An operator takes a digging head out of gear by sliding one pinion along its shaft, at a standstill. Design that pinion.

1. It meshes with a spur gear of 41 teeth, module 3, 20 degree pressure angle, 24 mm wide. The shafts are 91.5 mm apart. The gear's teeth are pointed at the end where the pinion enters.
2. It slides on a 32 mm shaft with a 10 × 8 mm key, which stands 3 mm out of the shaft.
3. It moves 26 mm sideways to leave mesh, and must go back in without hunting for a gap.
4. A shift fork 20 mm thick moves it both ways. The fork's jaws reach in to 23.4 mm from the axis, on the side away from the entering end.
5. An overload clutch limits its torque to 200 N m.
6. It runs in an oil bath. 200 are needed a year.

The centre distance fixes the teeth: 2 × 91.5 / 3 - 41 = 20. Their face is 24 mm, the full width of the mating gear. At 200 N m they carry 200 / 0.03 = 6.7 kN, or roughly 290 MPa at the root, so the gear is 16MnCr5, case hardened, with its bore ground afterwards.

The entering ends of the teeth are pointed, so they push aside into a gap instead of meeting face to face.

Beside the teeth is a neck of 46 mm, 21 mm wide, which gives the fork 1 mm of side play. A collar of 52 mm closes the groove. It stays under the tooth roots, at 52.5 mm, so the hob runs out over it and gear and collar can be one piece.

A broached keyway lets it slide on the key. The neck keeps 3.7 mm of steel above its middle, and 3.1 mm at its corners, where it is thinnest.

CAD program (build123d, mm):

```python
"""Head pinion."""

import math
from build123d import *

def toward(centre, distance, angle):
    return (centre[0] + distance * math.cos(math.radians(angle)), centre[1] + distance * math.sin(math.radians(angle)))


SIDES = (1, -1)  # right, left
LEAD_IN = 0.8
BACKLASH = 0.2  # off each gear's teeth
KEY_8 = (8, 7, 4)
KEY_10 = (10, 8, 5)
MODULE, FACE = 3, 20
Z_PINION = 17
Z_LOW = 55
Z_SECOND = 26
Z_SECOND_WHEEL = 46
Z_EVEN = 36
POINT_D, POINT_DEPTH = 12, 5.5  # a 90 degree cutter, fed into each gap as far as the pitch circle, points the tooth ends that slide into mesh
NECK_W = 21
COLLAR_W = 6
STACK = 116
PINION_W = FACE + 2
X_SEAT = 121
Z_HEAD = 20
Z_REDUCTION = 41
HEAD_FACE = 24
HEAD_BORE = 32
HEAD_NECK_D = 46
HEAD_COLLAR_D = 52


def steps(start, rows, lead=LEAD_IN):
    """The outline (r, z) of a row of (diameter, z where it ends), chamfered at both ends; a bore has a negative lead."""
    points, z = [], start
    for d, end in rows:
        points += [(d / 2, z), (d / 2, end)]
        z = end
    (r0, z0), (r1, z1) = points[0], points[-1]
    first = [(r0 - lead, z0), (r0, z0 + abs(lead))] if r0 and lead else points[:1]
    last = [(r1, z1 - abs(lead)), (r1 - lead, z1)] if r1 and lead else points[-1:]
    return first + points[1:-1] + last


def half_section(outside, bore=None):
    bore = bore or [(0, outside[0][1]), (0, outside[-1][1])]
    with BuildSketch(Plane.XZ) as section:
        Polygon(*outside, *bore[::-1], align=None)
    return section.sketch


def spindle(start, rows, bore=None, lead=LEAD_IN):
    """The half section of a stepped round piece; bore is one diameter, or rows like the outside's."""
    if isinstance(bore, (int, float)):
        bore = [(bore, rows[-1][1])]
    return half_section(steps(start, rows, lead), bore and steps(start, bore, -lead))


def outline(points, radius=0, holes=(), d=0):
    """A plate's outline with rounded corners and round holes of one size."""
    with BuildSketch() as plate:
        Polygon(*(points if sum(a[0] * b[1] - b[0] * a[1] for a, b in zip(points, points[1:] + points[:1])) > 0 else points[::-1]), align=None)
        if radius:
            fillet(plate.vertices(), radius)
        if holes:
            with Locations(*holes):
                Circle(d / 2, mode=Mode.SUBTRACT)
    return plate.sketch


def block(xs, ys, zs):
    return Solid.make_box(abs(xs[1] - xs[0]), abs(ys[1] - ys[0]), abs(zs[1] - zs[0]), Plane((min(xs), min(ys), min(zs))))


def rod(a, b, d):
    return Solid.make_cylinder(d / 2, math.dist(a, b), Plane(a, z_dir=Vector(b) - Vector(a)))


def bores(centres, d, z0, z1):
    return [rod((*c, z0), (*c, z1), d) for c in centres]


def teeth(count, module, z=0.0, shift=0.0):
    """A spur gear's outline with a 20 degree involute, the first tooth on +x; its profile is shifted out by so many modules."""
    pitch, lean = module * count / 2, math.radians(20)
    base, tip, root = pitch * math.cos(lean), pitch + (1 + shift) * module, pitch - (1.25 - shift) * module

    def half(r):
        roll = math.acos(min(base / r, 1))
        return math.degrees((math.pi * module / 2 - BACKLASH + 2 * shift * module * math.tan(lean)) / (2 * pitch) + math.tan(lean) - lean - math.tan(roll) + roll)

    blend = (0.4 if shift < 0 else 0.3) * module  # root fillet
    low = max(base, root + blend)
    beside = lambda r, off: (r, half(low) * low / r + math.degrees(off / r))
    foot = [beside(root + blend, 0), beside(root + 0.3 * blend, 0.3 * blend), beside(root, blend)]
    flank = [(r, half(r)) for r in (low, low + 0.42 * (tip - low), tip)]
    edges = []
    for k in range(count):
        spot = lambda r, a: (*toward((0, 0), r, 360 * k / count + a), z)
        edges += [Edge.make_three_point_arc(*(spot(r, way * a) for r, a in arc)) for way in SIDES for arc in (flank, foot)]
        edges.append(Edge.make_three_point_arc(*(spot(tip, f * half(tip)) for f in (-1, 0, 1))))
        edges.append(Edge.make_three_point_arc(spot(*foot[2]), spot(root, 180 / count), spot(root, 360 / count - foot[2][1])))
        if low > root + blend:
            edges += [Edge.make_line(spot(root + blend, way * foot[0][1]), spot(low, way * half(low))) for way in SIDES]
    return Face(Wire(edges))


def hub_keyway(bore, key, z0, z1, twin=False):
    """On the +x side of a bore; twin adds one opposite."""
    reach = bore / 2 + key[1] - key[2] + 0.3
    return block((-reach * twin, reach), (-key[0] / 2, key[0] / 2), (z0, z1))


def pointing():
    """What the cutter takes from one gap: its tip ends at the origin, and comes in from +x."""
    r = POINT_D / 2
    with BuildPart() as cut:
        revolve(Plane.YZ * outline([(0, 0), (r, r), (0, r)]), Axis.Z, 180)
        extrude(Plane.YZ * outline([(0, 0), (r, r), (-r, r)]), r, dir=(1, 0, 0))
    return cut.part


def gear(bore, rims, hub, module=MODULE, key=KEY_8, twin=False, pointed=(), shift=0.0, web=None):
    """A gear blank of hub rows from z = 0, with rims of (teeth, from, to), a keyway and holes in its web; pointed lists the tooth ends (teeth, z, way they face) that enter a mesh."""
    with BuildPart() as wheel:
        revolve(spindle(0, hub, lead=0), Axis.Z)
        for count, z0, z1 in rims:
            extrude(teeth(count, module, z0, shift), z1 - z0, dir=(0, 0, 1))
        revolve(half_section(steps(0, [(bore, hub[-1][1])], -LEAD_IN)), Axis.Z, mode=Mode.SUBTRACT)
        if key:
            add(hub_keyway(bore, key, 0, hub[-1][1], twin), mode=Mode.SUBTRACT)
        if web:
            add(bores(*web, 0, hub[-1][1]), mode=Mode.SUBTRACT)
        for count, z, way in pointed:
            with Locations(Plane((0, 0, z - way * POINT_DEPTH), x_dir=(1, 0, 0), z_dir=(0, 0, way))):
                with PolarLocations(module * count / 2, count, 180 / count):
                    add(pointing(), mode=Mode.SUBTRACT)
    return wheel.part


POINTED = {
    "Sliding pinion": [(Z_PINION, 0, -1), (Z_PINION, FACE, 1)],
    "Speed cluster": [(Z_SECOND, 0, -1)],
    "Speed wheel": [(Z_EVEN, FACE, 1)],
    "Range cluster": [(Z_EVEN, 0, -1)],
    "Range wheel": [(Z_LOW, FACE, 1)],
    "First wheel": [(Z_LOW, 0, -1)],
    "Second wheel": [(Z_SECOND_WHEEL, FACE, 1)],
    "Third wheel": [(Z_EVEN, 0, -1)],
    "Low pinion": [(Z_PINION, PINION_W, 1)],
    "Reverse gear": [(Z_SECOND, X_SEAT - STACK + FACE, 1)],
    "Head pinion": [(Z_HEAD, 0, -1)],
    "Reduction gear": [(Z_REDUCTION, 0, -1)],
}

hub = [(HEAD_NECK_D, HEAD_FACE + NECK_W), (HEAD_COLLAR_D, HEAD_FACE + NECK_W + COLLAR_W)]

result = gear(HEAD_BORE, [(Z_HEAD, 0, HEAD_FACE)], hub, key=KEY_10, pointed=POINTED["Head pinion"])
```
